The left rear wheel of a stair climber runs between a 5 mm steel plate, fixed to the frame, and your part, which closes the fork above and outside.

Datum: the frame's outer face, at its front edge, on the floor; x outward, y rearward, z up.
- Plate: x 0 to 5, top edge at z 128.
- Wheel: 125 × 30 mm, axle M10 at y 60, z 62.5, with a 37 mm sleeve between plate and part.
- Brake pedal: pivots on an M6 screw at y 108, z 118, held at both ends. Its release tab stands up between x 5 and 42: leave the top open there, behind y 100.
- Brake spring: a flat leaf with its top at z 128, held from below by two M3 screws at y 76, x 14.5 and 32.5. It passes the tyre's drag into your part.

The wheel carries up to 890 N, half of it through your part. A ramp slides across overhead: stay behind y −6 and below z 140. 600 a year.

A roof and an outer cheek are needed, and one bend in 3 mm S235 sheet gives both. The steel welds to the plate, and laser and press brake need no tool of their own.

The roof's underside lies at z 128, on the plate's top edge, flush with the leaf and 3 mm above the tyre. The cheek's inner face is at x 42, where the sleeve ends. The roof runs from y −4 to 100. The cheek goes on to y 116 to hold the pedal's pivot, and narrows downward to a rounded end, 47 mm wide at the height of the axle. There 445 N on a 10 mm bolt in 3 mm sheet is 15 MPa.

Three millimetres also give the M3 screws six turns of thread, so the leaf needs no nuts above the roof. The pivot's 6.6 mm hole is drilled in line with the plate, after welding.

The model, in build123d:

```python
"""Fork hood left. The origin is the brief's datum, but outward is -x here."""

from math import radians, tan
from typing import NamedTuple
from build123d import *

X, Y, Z = Vector(1, 0, 0), Vector(0, 1, 0), Vector(0, 0, 1)
LEFT, RIGHT = SIDES = (-1, 1)
PITCH = {3: 0.5, 4: 0.7, 5: 0.8, 6: 1, 8: 1.25, 10: 1.5}
CLEAR = {3: 3.4, 4: 4.5, 5: 5.5, 6: 6.6, 8: 9, 10: 11}
FRAME_W = 380
OUTER_X = FRAME_W / 2
WHEEL_D = 125
WHEEL_Y = 60
WHEEL_Z = WHEEL_D / 2
FORK_T, HOOD_T, FORK_GAP = 5, 3, 37
FORK_X = OUTER_X + FORK_T
WHEEL_X = FORK_X + FORK_GAP / 2
FORK_TOP, HOOD_FRONT, HOOD_BACK = 128, -4, 100
PEDAL_Y = 108
PEDAL_Z = 118
LEAF_SCREWS = [(s * 9, 76) for s in SIDES]


class Drill(NamedTuple):
    """A drilled hole from `at`. depth: of its full diameter; thread: the tapped length; sink: the countersink's diameter."""

    at: tuple
    along: Vector
    d: float
    depth: float
    tap: int = 0
    thread: float = 0
    sink: float = 0
    ream: bool = False


def tapped(at, along, size, thread, through=False):
    thread += 2.5 * PITCH[size] * through
    return Drill(at, along, round(size - PITCH[size], 1), thread + (1.5 if through else 3) * PITCH[size], size, thread)


def cut_holes(holes):
    """Drills, taps and countersinks in the part that is being built."""
    base = (Align.CENTER, Align.CENTER, Align.MIN)
    for hole in holes:
        r, plane = hole.d / 2, Plane(hole.at, z_dir=hole.along)
        with Locations(plane):
            Cylinder(r, hole.depth, align=base, mode=Mode.SUBTRACT)
            if hole.tap:
                Cylinder(hole.tap / 2, hole.thread, align=base, mode=Mode.SUBTRACT)
            if hole.sink:
                Cone(hole.sink / 2, r, hole.sink / 2 - r, align=base, mode=Mode.SUBTRACT)
        with Locations(plane.offset(hole.depth)):
            Cone(r, 0, r / tan(radians(59)), align=base, mode=Mode.SUBTRACT)


def outline(*corners):
    """A face through corners (u, v) or (u, v, radius)."""
    with BuildSketch() as sketch:
        points = [corner[:2] for corner in corners]
        twice_area = sum(a[0] * b[1] - a[1] * b[0] for a, b in zip(points, points[1:] + points[:1]))
        Polygon(*(points if twice_area > 0 else points[::-1]), align=None)
        for corner in corners:
            if len(corner) == 3:
                fillet(sketch.vertices().sort_by_distance((*corner[:2], 0))[0], corner[2])
    return sketch.sketch


def bend_section(radius, t, first, second):
    """A right-angle bend round the corner at the origin, with legs along +u and -v."""
    return outline((0, 0, radius + t), (first, 0), (first, -t), (t, -t, radius), (t, -second), (0, -second))


HOOD_W, HOOD_KNEE = FORK_T + FORK_GAP + HOOD_T, FORK_TOP - HOOD_T


def hood_leg_outline():
    with BuildSketch() as sketch:
        add(outline((HOOD_FRONT, HOOD_KNEE), (HOOD_FRONT, 108, 8), (WHEEL_Y - 12, WHEEL_Z - 14, 12), (WHEEL_Y + 12, WHEEL_Z - 14, 12), (PEDAL_Y + 8, 108, 8), (PEDAL_Y + 8, HOOD_KNEE, 5)))
        with Locations((WHEEL_Y, WHEEL_Z)):
            Circle(CLEAR[10] / 2, mode=Mode.SUBTRACT)
    return sketch.sketch


def hood_holes(side):
    leaf = [tapped((side * (WHEEL_X - OUTER_X) + x, y, FORK_TOP + HOOD_T), -Z, 3, HOOD_T, through=True) for x, y in LEAF_SCREWS]
    return [Drill((side * HOOD_W, PEDAL_Y, PEDAL_Z), -X * side, CLEAR[6], HOOD_T), *leaf]


side = LEFT

with BuildPart() as part:
    corner = Plane((HOOD_W, HOOD_FRONT, FORK_TOP + HOOD_T), x_dir=-X, z_dir=Y)
    extrude(corner * bend_section(HOOD_T, HOOD_T, HOOD_W, 3 * HOOD_T), HOOD_BACK - HOOD_FRONT, dir=Y)
    extrude(Plane.YZ.offset(HOOD_W - HOOD_T) * hood_leg_outline(), HOOD_T, dir=X)
    cut_holes(hood_holes(RIGHT))
    if side == LEFT:
        mirror(about=Plane.YZ, mode=Mode.REPLACE)

result = part.part
```
